On the hollow shaft of a robot joint's motor, a gear's input hub must be drawn against a shoulder, and grease must be kept out of the gap between the shaft's 9 mm bore and an 8 mm tube that runs through it. Counted from the hub's face, the shaft ends in an M12 × 0.75 thread 4.5 mm long. Two flats on the shaft carry the torque. The shaft turns at up to 1,200 rpm and reverses, while the tube turns slowly. A seal of 8 × 14 × 4 mm is available. In the smallest gear, screw heads begin 10.3 mm from the hub's face; in a larger one they begin at 7.5 mm and leave an opening 20 mm across. All sizes share this piece: 600 a year.

A nut has to be there anyway, so I let it carry the seal as well. It is turned from C45, which gives a fine thread of only 4.5 mm engagement more strength than aluminium would, and blackened.

The thread is 5 mm long. Behind it follows a 14 mm seat, 4 mm deep, so the seal lies just beyond the shaft's end. Total length is 9 mm, 1.3 mm short of the nearest screw heads. The outside is 18 mm, which leaves 2 mm of wall round the seal and 1 mm to the heads in the larger gear.

Two flats, 16 mm apart, are milled along the threaded part only, so the spanner doesn't squeeze the seal's seat. Since the shaft reverses, the nut goes on with high-strength thread locker.

The model, in build123d:

```python
"""Seal nut. Draws the wave generator's input hub against the shaft's shoulder, and carries the seal that shuts the gap between shaft and cable tube.
The shaft's flats carry the torque, both ways; the nut goes on with high-strength thread locker."""

import math
from build123d import *

EDGE = 0.3
TUBE_D = 8
NUT_D = 18
NUT_FLATS = 16
NUT_THREAD = 12
NUT_L = 5
TUBE_SEAL = (TUBE_D, 14, 4)
DOWN = (Align.CENTER, Align.CENTER, Align.MAX)


def chamfered(corners):
    """Corners (r, z) or (r, z, chamfer) of a half section, as plain points."""
    points = []
    for k, (r, z, *size) in enumerate(corners):
        if not size:
            points.append((r, z))
            continue
        for r1, z1, *_ in (corners[k - 1], corners[(k + 1) % len(corners)]):
            share = size[0] / math.hypot(r1 - r, z1 - z)
            points.append((r + (r1 - r) * share, z + (z1 - z) * share))
    return points


def half_section(corners):
    with BuildSketch(Plane.XZ) as sketch:
        with BuildLine():
            Polyline(*chamfered(corners), close=True)
        make_face()
    return sketch.sketch


NUT_END = -NUT_L - TUBE_SEAL[2]
NUT_SECTION = [(NUT_THREAD / 2, 0, EDGE), (NUT_D / 2, 0, EDGE), (NUT_D / 2, NUT_END, EDGE), (TUBE_SEAL[1] / 2, NUT_END, EDGE), (TUBE_SEAL[1] / 2, -NUT_L), (NUT_THREAD / 2, -NUT_L)]

with BuildPart() as nut:
    revolve(half_section(NUT_SECTION), Axis.Z)
    with GridLocations(NUT_FLATS + NUT_D, 0, 2, 1):
        Box(NUT_D, NUT_D, NUT_L, align=DOWN, mode=Mode.SUBTRACT)

result = nut.part
```
